A carriage is tied to its drive belt by a clamp body behind the belt and by this part on the toothed side. The belt is HTD 3M, polyurethane with steel cords, 15 mm wide with a back 1.2 mm thick, and pulls with up to 126 N in either direction. Heights count from the drive's mounting face: the belt lies from 3.5 to 18.5 mm, the clamp body has a recess 1.1 mm deep for the belt's back, which ends at 18.7 mm, and above it two M3 threads at 21.5 mm, spaced 12 mm along the belt, and its top meets the carriage at 25 mm on two drives and at 31 mm on the other two. The body is 32 mm long. The belt's other run passes 18.3 mm away and must stay free. There must be no backlash. Yearly need: 800.

A squeeze takes away the backlash, not the teeth: these are about 1.8 mm wide and have some 0.2 mm of play in their grooves. Screwed down, the jaw presses the belt's 1.2 mm back into the 1.1 mm recess. Polyurethane of about 20 MPa, squeezed by 0.1 / 1.2 = 8%, bears with 1.7 MPa on the 12 x 15 = 180 mm² between the grooves, which is 300 N; with friction of 0.3 on both faces that holds 180 N against the 126 N. This takes 0.07 of the 0.1 mm, so the back of the belt that is bought must be measured before the recess is cut. The teeth keep the belt from creeping through if the grip slackens. Ten grooves at 3 mm pitch share the pull, 126 / 10 = 12.6 N each. They are 2 mm wide and 1.3 mm deep, and run out at the lower edge so that the cutter passes through.

The jaw is a milled 6061 plate, 32 mm long and 4 mm thick, which leaves 2.7 mm behind the grooves. With the M3 heads it takes about 7 of the 18.3 mm to the other run. It reaches from 1.5 to 24.5 mm, and so ends 0.5 mm below the top of the shorter clamp body. Level with it at 25 mm, the jaw could stand proud by the 0.2 mm of play in its screw holes and keep the clamp body from seating; now at least 0.3 mm stays free under the carriage. Two 3.4 mm holes lie above the belt, so the screws don't cut into it and the jaw can be fitted after the belt is laid in. Tumbling rounds the edges that touch the belt, and anodising hardens the surface.

CAD program (build123d, mm):

```python
"""Belt jaw. Its grooves take ten teeth of an HTD 3M belt."""

from build123d import *

BELT_PITCH = 3
BELT_W = 15
BELT_Z = 3.5
PULLEY_D = 18.34
BELT_IN = PULLEY_D / 2
CLAMP_L = 32
CLAMP_Z0 = 1.5
JAW_T = 4
JAW_TOP = 24.5                  # 0.5 mm below the shorter clamp body's top, so that the body seats on the carriage
JAW_SCREW_X = 6
JAW_SCREW_Z = 21.5
JAW_TEETH = 10
CLEAR = {3: 3.4, 4: 4.5, 5: 5.5, 6: 6.6}
AFT = (0, 1, 0)
SIDES = (-1, 1)
HANGING = (Align.CENTER, Align.CENTER, Align.MAX)


def aim(point, way):
    """The place at a point whose z axis looks along way."""
    return Plane(origin=point, z_dir=way).location


def upright(y):
    """The plane at depth y that looks forward, with x across and z up."""
    return Plane.XZ.offset(-y)


def slab(x0, x1, y0, y1, z0, z1, mode=Mode.ADD):
    with Locations(((x0 + x1) / 2, (y0 + y1) / 2, (z0 + z1) / 2)):
        Box(abs(x1 - x0), abs(y1 - y0), abs(z1 - z0), mode=mode)


def bore(points, way, d, depth):
    """Flat-bottomed holes into a face that looks along way."""
    with Locations(*[aim(p, way) for p in points]):
        Cylinder(d / 2, depth, align=HANGING, mode=Mode.SUBTRACT)


with BuildPart() as jaw:
    slab(-CLAMP_L / 2, CLAMP_L / 2, BELT_IN - JAW_T, BELT_IN, CLAMP_Z0, JAW_TOP)
    with BuildSketch(upright(BELT_IN)):
        with Locations((0, BELT_Z + BELT_W - 10)):
            with GridLocations(BELT_PITCH, 1, JAW_TEETH, 1):
                SlotOverall(21, 2, rotation=90)
    extrude(amount=1.3, mode=Mode.SUBTRACT)
    bore([(s * JAW_SCREW_X, BELT_IN, JAW_SCREW_Z) for s in SIDES], AFT, CLEAR[3], JAW_T)

result = jaw.part
```
